Three servos lift and tilt a model helicopter's swashplate through its non-turning ring, which is the part wanted here. Take the tilt centre on the mast as datum. The ring holds the outside of a 12 x 18 x 4 mm ball bearing that lies 3.5 to 7.5 mm below the centre.

Three 4 mm link balls belong level with the centre at 20 mm radius: one straight ahead and the others 120° to each side. Their M2 studs have 2.3 mm of thread and put the ball 3.5 mm beyond the seat. At the rear, an M1.6 shoulder screw points outward from 15 mm radius, 5.6 mm below the centre. Inside, rotating link balls reach 12.8 mm radius at the centre's height. Each servo rod pushes or pulls up to 11 N. Yearly need: 3,000.

The bearing sits below the tilt centre but the balls must be level with it, otherwise tilting would also shift them sideways. So the ring is a shallow dish: a bearing seat low down, with arms that run outward and then turn up.

The upright ends start at 14 mm radius, 1.2 mm clear of the rotating balls, and stop at 16.5 mm so that the studs put their balls at 20 mm. That wall is 2.5 mm thick, enough for the 2.3 mm thread. The rear arm stays low because its screw is low.

The dish is turned from 6061-T6 bar in one profile, then the four 4.4 mm arms are milled from its rim and tapped in a jig. At an arm's root, 11 N on a 9.5 mm lever gives about 10 MPa in a section 4.4 x 3.7 mm. The bearing seat is 18.02 mm, which leaves room for retaining compound, and a lip below carries the bearing.

The model, in CadQuery:

```python
"""Swash outer ring."""

import math
import cadquery as cq

stud_reach = 3.5
swash_ball_r = 20
arm_w = 4.4
arm_angles = (180, 300, 60)
guide_pin_z = -5.6
guide_arm_top = guide_pin_z + 2.3
guide_face = 15
guide_thread = 3.6
outer_profile = [(8.3, -9.4), (10.5, -9.4), (10.5, -7.2), (15.2, -7.2), (16.8, -5), (16.8, 2.3), (14, 2.3), (14, -2.5), (12.8, -3.5),
                 (9.3, -3.5), (9.01, -3.8), (9.01, -7.5), (8.3, -7.5)]
face = swash_ball_r - stud_reach


def arm(length, angle):
    """A bar from the z axis outward."""
    bar = cq.Workplane("XY").box(length, arm_w, 20, centered=(False, True, True))
    return bar.rotate((0, 0, 0), (0, 0, 1), angle)


def outer_ring_outline():
    outline = cq.Workplane("XY").circle(outer_profile[1][0]).extrude(10, both=True)
    for a in arm_angles:
        outline = outline.union(arm(face, a))
    outline = outline.union(arm(guide_face, 0))
    return (
        outline.edges("|Z")
        .filter(lambda e: math.hypot(e.Center().x, e.Center().y) < guide_face - 1)
        .fillet(1.6)
    )


ring = (
    cq.Workplane("XZ")
    .polyline(outer_profile)
    .close()
    .revolve(360, (0, 0, 0), (0, 1, 0))
    .intersect(outer_ring_outline())
)

# the guide pin's arm is the low one
ring = ring.cut(
    cq.Workplane("XY", origin=(face - 2, 0, guide_arm_top))
    .box(6, arm_w + 1, 6, centered=(True, True, False))
)

stud_hole = cq.Workplane("YZ", origin=(face, 0, 0)).circle(1).extrude(-3)
for a in arm_angles:
    ring = ring.cut(stud_hole.rotate((0, 0, 0), (0, 0, 1), a))

ring = ring.cut(
    cq.Workplane("YZ", origin=(guide_face, 0, guide_pin_z)).circle(0.8).extrude(-guide_thread)
)

result = ring
```
